The controls of a centrifuge sit on the front of its drum, which is 410 mm across and has its top at 217 mm, with a 12 mm corner. Wanted is the housing for them. Heights count from the bench, depths outward from the drum's front. It carries a 99 mm wide circuit board from height 46 to 199, its middle cut away at least 72 mm wide above height 123 to clear the lock, front face 9.7 mm out, screwed at x = ±43.5 and heights 52, 118 and 173; a keypad foil of 76 × 62.5 mm centred at height 94, over five switches and a display; and two 22 mm buttons with 24 mm flanges at x = ±41, height 191. A lid lock works behind it and ends under a steel plate at height 212. The drum has screw holes at heights 39.5 and 135 on the centreline. A flat tool must reach the lock from below; fingers must not. Presses reach 5 N.

A shell round live electronics should not feed a fire, so I use flame-retardant ABS, moulded with a 2.5 mm wall. At 149 mm wide it covers board and lock, and its back edge follows the drum.

Six bosses carry the board at 9.7 mm. Two longer ones, on the centreline, reach the drum and take screws from inside it, so no fixing shows or can be undone from the front. The foil lies in a flat recess with a scoop above it; behind the foil are a window for the display, five 10 mm holes for the keys and a shallow pocket for a clear pane.

The buttons pass 22.6 mm openings. Wider seats behind these take their flanges, so a loose button can't fall out. At the top a turret rises to meet the lock's plate at 212 mm.

The underside has a slot of 23 × 4.5 mm, enough for a flat tool. It needs the mould's only slide.

The model, in CadQuery:

```python
"""Front panel: x across, y up from the bench, z out from the drum's front."""

from math import cos, radians, tan
import cadquery as cq

DRAFT = 1
DRUM_R = 205
DRUM_CORNER = 12
DRUM_Z1 = 217
LID_Z = 235
PANEL_W, PANEL_T, PANEL_Z0, PANEL_Z1, PANEL_LEAN = 149, 2.5, 30, 212, 0.5
PANEL_CROWN, PANEL_SHOULDER, PANEL_FOOT, PANEL_BLEND, PANEL_BROW = 17.5, (57, 16), (78.5, -18), 24, 18
TURRET_W = 57
TURRET_SPREAD = 32
BUTTONS = [(-41, 191), (41, 191)]
BUTTON_D = 22
BUTTON_FACE = 20.5
BUTTON_H = 6.8
BUTTON_PLAY, BUTTON_FLANGE = 0.3, (24, 1)
BUTTON_SEAT = BUTTON_FACE - BUTTON_H + BUTTON_FLANGE[1] + 0.4
FOIL_Y = 94
FOIL_SIZE = (76, 62.5)
FOIL_Z = 16.2
KEY_H = 0.75
SCOOP_L = 13
WINDOW, WINDOW_SIZE, LAMP, LAMP_D = (-4, 103), (36, 31), (-31.5, 118.5), 3
PANE, PANE_SIZE, PANE_T = (-9, 103.5), (53, 39), 0.5  # behind the foil
ARROW_KEY = (27, 102.5)
STEP_KEY = (-5.5, 74)
SET_KEY = (26.5, 74)
KEY_PITCH = (17, 20)
KEYS = [*((ARROW_KEY[0], ARROW_KEY[1] + s * KEY_PITCH[0] / 2) for s in (1, -1)), *((STEP_KEY[0] + s * KEY_PITCH[1] / 2, STEP_KEY[1]) for s in (-1, 1)), SET_KEY]
KEY_SWITCH_H = 7
KEY_GAP = 0.25
KEY_HOLE = 10
BOARD_Z1 = FOIL_Z + KEY_H - KEY_GAP - KEY_SWITCH_H
BOARD_SCREWS = [(s * 43.5, y) for s in (-1, 1) for y in (52, 118, 173)]
PANEL_SCREWS, PANEL_BOSS, RELEASE, RELEASE_SLOT = [(0, 39.5), (0, 135)], 6, (22.5, 3.75), (23, 4.5)


def rounded(w, h, r):
    """A rectangle with round corners."""
    return cq.Sketch().rect(w, h).vertices().fillet(r)


TURRET_TOP = cq.Plane(origin=(0, PANEL_Z1, -8), xDir=(1, 0, 0), normal=(0, 1, tan(radians(DRAFT))))
PANEL_SOLE = cq.Plane(origin=(0, PANEL_Z0, -14), xDir=(1, 0, 0), normal=(0, 1, -tan(radians(3))))
SEAT_BACK = FOIL_Z - 2.2


def drum_room():
    """The drum as a solid, in the panel's frame."""
    drum = cq.Workplane("XZ", origin=(0, 0, -DRUM_R)).circle(DRUM_R).extrude(-DRUM_Z1)
    return drum.faces(">Y").edges().fillet(DRUM_CORNER)


def panel_body(inset):
    """A bowed front with sloping sides, a brow that falls from the drum, and a turret for the latch plate."""
    (sx, sz), (fx, fz) = PANEL_SHOULDER, PANEL_FOOT
    plan = (
        cq.Workplane("XZ")
        .transformed(rotate=(PANEL_LEAN, 0, 0))
        .moveTo(-sx, sz)
        .threePointArc((0, PANEL_CROWN), (sx, sz))
        .lineTo(fx, fz)
        .lineTo(-fx, fz)
        .close()
    )
    if inset:
        plan = plan.offset2D(-inset, "intersection")
    prism = (
        plan.extrude(-LID_Z)
        .edges()
        .filter(lambda e: e.Length() > 200 and e.Center().z > 0)
        .fillet(PANEL_BLEND - inset)
    )

    top = TURRET_W / 2 - 1.2 * inset
    foot = top + 30 * tan(radians(TURRET_SPREAD))
    turret = (
        cq.Workplane("XZ", origin=(0, PANEL_Z1 - 20, 0))
        .polyline([(-foot, -10), (foot, -10), (top, 20), (-top, 20)])
        .close()
        .extrude(-30)
        .intersect(prism)
        .edges()
        .filter(lambda e: e.Length() > 25 and e.Center().z > 10 and abs(e.Center().x) > 1)
        .fillet(7 - inset)
    )
    turret = turret.cut(cq.Workplane(TURRET_TOP).workplane(offset=inset).rect(400, 400).extrude(50))

    slope, brow = tan(radians(PANEL_BROW)), PANEL_Z1 - 0.8 - inset / cos(radians(PANEL_BROW))
    cone = (
        cq.Workplane("XY", origin=(0, 0, -DRUM_R))
        .polyline([(0, 0), (DRUM_R + 40, 0), (DRUM_R + 40, brow - 40 * slope), (0, brow + DRUM_R * slope)])
        .close()
        .revolve(360, (0, 0, 0), (0, 1, 0))
    )
    body = prism.intersect(cone)
    body = body.cut(cq.Workplane(PANEL_SOLE).workplane(offset=inset).rect(400, 400).extrude(-100))
    for end, r in ((">Y", 6), ("<Y", 3)):
        body = body.faces(end).edges().filter(lambda e: e.Center().z > -12).fillet(r - inset)
    return body.union(turret)


def keypad_recess():
    """The foil's flat seat, with a scoop above it."""
    w, h = (size / 2 + 0.5 for size in FOIL_SIZE)
    seat = rounded(2 * w, 2 * h, 1.5)
    scoop = rounded(2 * w + 5, 2 * h + SCOOP_L + 5, 4)
    return (
        cq.Workplane("XY", origin=(0, FOIL_Y, FOIL_Z))
        .placeSketch(seat, scoop.moved(cq.Location(cq.Vector(0, SCOOP_L / 2, 3))))
        .loft()
    )


def button_seats():
    return (
        cq.Workplane("XY", origin=(0, 0, BUTTON_SEAT - 4))
        .pushPoints(BUTTONS)
        .circle(BUTTON_FLANGE[0] / 2 + BUTTON_PLAY + 4 * tan(radians(DRAFT)))
        .extrude(4, taper=DRAFT)
    )


def release_slot():
    return (
        cq.Workplane("XZ", origin=(RELEASE[0], 0, RELEASE[1]))
        .placeSketch(rounded(*RELEASE_SLOT, 1))
        .extrude(-(PANEL_Z0 + 2 * PANEL_T))
    )


low, high = (FOIL_Y + s * (FOIL_SIZE[1] / 2 + 3) for s in (-1, 1))
panel = panel_body(0).cut(panel_body(PANEL_T))

# backs the recess and its scoop
panel = panel.union(
    cq.Workplane("YZ")
    .polyline([(low, SEAT_BACK), (high - 2, SEAT_BACK), (high + 8, SEAT_BACK + 2.5), (low, SEAT_BACK + 2.5)])
    .close()
    .extrude(FOIL_SIZE[0] / 2 + 1.5, both=True)
)

for spots, d, pilot, end, deep in ((BOARD_SCREWS, 5, 1.8, BOARD_Z1, 5.6), (PANEL_SCREWS, PANEL_BOSS, 2.4, -0.1, 14.5)):  # bosses
    for x, y in spots:
        height = PANEL_CROWN - 1.5 + y * tan(radians(PANEL_LEAN)) - end
        spot = cq.Vector(x, y, end)
        panel = panel.union(cq.Workplane(obj=cq.Solid.makeCone(d / 2, d / 2 + 0.15, height, spot)))
        panel = panel.cut(cq.Workplane(obj=cq.Solid.makeCone(pilot / 2, pilot / 2 - deep / 100, deep, spot)))

panel = panel.cut(keypad_recess())
panel = panel.cut(
    cq.Workplane("XY", origin=(*PANE, FOIL_Z))
    .placeSketch(rounded(*(size + 0.4 for size in PANE_SIZE), 1.2))
    .extrude(-PANE_T)
)
panel = panel.cut(
    cq.Workplane("XY", origin=(*WINDOW, BOARD_Z1 + 1))
    .placeSketch(rounded(*WINDOW_SIZE, 1))
    .extrude(12, taper=-DRAFT)
)
for spots, d in ((KEYS, KEY_HOLE), ([LAMP], LAMP_D), (BUTTONS, BUTTON_D + 2 * BUTTON_PLAY)):
    panel = panel.cut(
        cq.Workplane("XY", origin=(0, 0, BOARD_Z1 + 1))
        .pushPoints(spots)
        .circle(d / 2)
        .extrude(12, taper=-DRAFT)
    )
panel = panel.cut(button_seats()).cut(release_slot())
panel = panel.intersect(
    cq.Workplane("XY", origin=(0, 0, -20))
    .rect(PANEL_W + 0.2, 4 * DRUM_Z1)
    .extrude(50, taper=DRAFT / 2)
)
panel = panel.cut(drum_room())

result = panel
```
